- Carries the lifting force from a lead-screw nut to the moving column of an X-ray detector.
- Datum: the screw axis, x toward the column. The column plate's rear face is at x = 77 mm.
- Between them, from x = 29 to 47 mm, stands a fixed wall. The way through it is an upright slot 11.5 mm wide, kept that narrow against fingers. The part travels 345 mm along it.
- The bronze nut has a 23.96 mm spigot, 20 mm long, under a flange with two 4.5 mm holes 32 mm apart across x.
- The column plate has two 5.5 mm holes on the slot's middle plane, 13 mm apart in height.
- Force along the screw: 450 N rated, 900 N peak, up or down.
- Dry, enclosed. 200 a year.

The slot sets the form: a wide body behind the wall, and a thin tongue through it. The tongue is 10 mm thick and leaves 0.75 mm on each side. Its height, 27 mm, gives it bending strength. At 900 N over 77 mm the moment is 69 N·m, and the section through the tapped holes sees about 64 MPa, well within 6061-T6.

The body is 48 mm wide and ends at x = 20 mm, 9 mm short of the wall. A reamed 24 mm bore centres the nut's spigot, and two M4 threads hold its flange. Two M5 threads in the tongue's end take the column plate's screws.

Body and tongue meet in 8.5 mm radii, which a stout end mill cuts in one pass round the profile. It is milled from flat bar, then faced off the stock it was held by.

The model, in build123d:

```python
"""Nut block. The screw axis stands at x = -175, y = 0, so the brief's x is the program's x + 175; the block's underside lies at z = 967."""

import math
from dataclasses import dataclass, replace
from build123d import *

X = Vector(1, 0, 0)
Z = Vector(0, 0, 1)
NEAR, FAR = SIDES = (-1, 1)
CUT = Mode.SUBTRACT
PITCH = {3: 0.5, 4: 0.7, 5: 0.8, 6: 1, 8: 1.25, 10: 1.5, 12: 1.75, 16: 2, 20: 2.5}
CLEARANCE = {3: 3.4, 4: 4.5, 5: 5.5, 6: 6.6, 8: 9, 10: 11, 12: 13.5, 16: 17.5}
CAP_HEAD = {3: 5.5, 4: 7, 5: 8.5, 6: 10, 8: 13, 10: 16, 12: 18, 16: 24}
FLUSH_HEAD = {**{d: 2.24 * d for d in CAP_HEAD}, 16: 33.6}
GUIDE_20 = dict(rail=20, rail_high=18, high=30, wide=44, long=92, across=32, along=50, screw=5, pitch=60)
BRACKET_FRONT = -128
SCREW_X = -175
NUT_Z = 967
PLATE = 12
COLUMN_X = BRACKET_FRONT + GUIDE_20["high"]


@dataclass(frozen=True)
class Bore:
    """A drilled hole; tap is its thread, sink its countersink, and through says that it ends in the open."""

    at: Vector
    along: Vector
    d: float
    depth: float
    tap: bool = False
    sink: float = 0
    through: bool = True
    ream: bool = False
    fine: float = 0  # the pitch of a fine thread

    def solid(self):
        lead = 0 if self.sink else 0.6
        hole = Solid.make_cylinder(self.d / 2, self.depth + lead + 0.6 * self.through, Plane(self.at - self.along * lead, z_dir=self.along))
        return hole.fuse(Solid.make_cone(self.sink / 2, 1, self.sink / 2 - 1, Plane(self.at, z_dir=self.along))) if self.sink else hole


@dataclass(frozen=True)
class Pocket:
    """All that lies above a floor, up to a height, is milled away."""

    name: str
    floor: Face
    up: Vector
    high: float

    def solid(self):
        return Solid.extrude(self.floor, self.up * self.high)


@dataclass(frozen=True)
class Screws:
    """Screws or studs of one kind: they bear at the points, run along way, and pass grip before their thread takes hold."""

    piece: str
    d: int
    length: float
    grip: float
    way: Vector
    points: tuple
    reach: float = 0  # how deep the head lies behind an access hole
    fine: float = 0  # the pitch of a fine thread

    def on(self, place):
        return replace(self, way=spot(place, self.way) - place.position, points=tuple(spot(place, p) for p in self.points))

    def holes(self, start=0, end=None):
        sink = round(FLUSH_HEAD[self.d], 1) if self.piece.startswith("Flush") and not start else 0
        return [Bore(p + self.way * start, self.way, CLEARANCE[self.d], (end or self.grip) - start, sink=sink) for p in self.points]

    def taps(self, through=0):
        depth = through or self.length - self.grip + 2 * (self.fine or PITCH[self.d])
        return [Bore(p + self.way * self.grip, self.way, self.d, depth, tap=True, through=bool(through), fine=self.fine) for p in self.points]

    def seats(self, high, d=0):
        return [Pocket("counterbore", Plane(p, z_dir=-self.way) * disc(d or CAP_HEAD[self.d] + 2), -self.way, high) for p in self.points]

    def access(self, wall, d=0):
        return [Bore(p, self.way, d or CAP_HEAD[self.d] + 2, wall) for p in self.lifted(self.reach)]

    def lifted(self, high):
        return [p - self.way * high for p in self.points]


def studs(piece, d, length, way, points, grip=0, reach=0, fine=0):
    return Screws(piece, d, length, grip, way, tuple(map(Vector, points)), reach, fine)


def caps(d, length, grip, way, points, reach=0):
    return studs(f"Cap screw M{d}x{length}", d, length, way, points, grip, reach)


def spot(place, point):
    return (place * Pos(Vector(point))).position


def level(z, down=False):
    return Plane((0, 0, z), x_dir=X, z_dir=-Z if down else Z)


def path(corners, closed=False):
    """Lines through (point, radius) corners, with each corner rounded."""
    ends, count = [], len(corners)
    for k, (p, r) in enumerate(corners):
        if not r:
            ends.append((p, None, p))
            continue
        a, b = (corners[k - 1][0] - p).normalized(), (corners[(k + 1) % count][0] - p).normalized()
        half = math.acos(a.dot(b)) / 2
        ends.append((p + a * (r / math.tan(half)), p + (a + b).normalized() * (r / math.sin(half) - r), p + b * (r / math.tan(half))))
    edges = []
    for k, (a, middle, b) in enumerate(ends):
        if middle is not None:
            edges.append(Edge.make_three_point_arc(a, middle, b))
        if (closed or k < count - 1) and (ends[(k + 1) % count][0] - b).length > 1e-6:
            edges.append(Edge.make_line(b, ends[(k + 1) % count][0]))
    return Wire(edges)


def outline(corners):
    """A face from corners (x, y) or (x, y, radius)."""
    if sum(a[0] * b[1] - b[0] * a[1] for a, b in zip(corners, [*corners[1:], corners[0]])) < 0:
        corners = corners[::-1]
    corners = [(Vector(*c[:2]), c[2] if len(c) > 2 else 0) for c in corners]
    face = Face(path(corners, closed=True))
    face.corners = corners
    return face


def disc(d, x=0, y=0):
    return Face(Wire.make_circle(d / 2, Plane((x, y, 0))))


def flat(items):
    return [x for item in items for x in (flat(item) if isinstance(item, (list, tuple)) else [item])]


def machined(part, *cuts, room=None):
    """Takes holes and pockets out of a part. The piece keeps its blank, its cuts and the room of its core or tool."""
    blank, cuts = part.part, flat(cuts)
    for kind in (Pocket, Bore):
        if tools := [c.solid() for c in cuts if isinstance(c, kind)]:
            add(tools, mode=CUT)
    piece = Part(part.part.solids())
    piece.blank, piece.cuts, piece.room = blank, cuts, room
    return piece


NUT_BLOCK_HIGH = 27
NUT_TONGUE = 5
NUT_SCREWS = caps(4, 20, 10, -Z, [(SCREW_X, s * 16, NUT_Z + NUT_BLOCK_HIGH + 10) for s in SIDES])
TONGUE_SCREWS = caps(5, 25, PLATE, -X, [(COLUMN_X + PLATE, 0, NUT_Z + z) for z in (7, 20)])


def make_nut_block():
    half = [(SCREW_X - 18, 24, 5), (SCREW_X + 20, 24, 3), (SCREW_X + 20, NUT_TONGUE, 8.5), (COLUMN_X, NUT_TONGUE)]
    with BuildPart() as part:
        extrude(level(NUT_Z) * outline([*half, *((c[0], -c[1], *c[2:]) for c in half[::-1])]), NUT_BLOCK_HIGH, dir=Z)
        return machined(part, Bore(Vector(SCREW_X, 0, NUT_Z + NUT_BLOCK_HIGH), -Z, 24, NUT_BLOCK_HIGH, ream=True), NUT_SCREWS.taps(), TONGUE_SCREWS.taps())


result = make_nut_block()
```
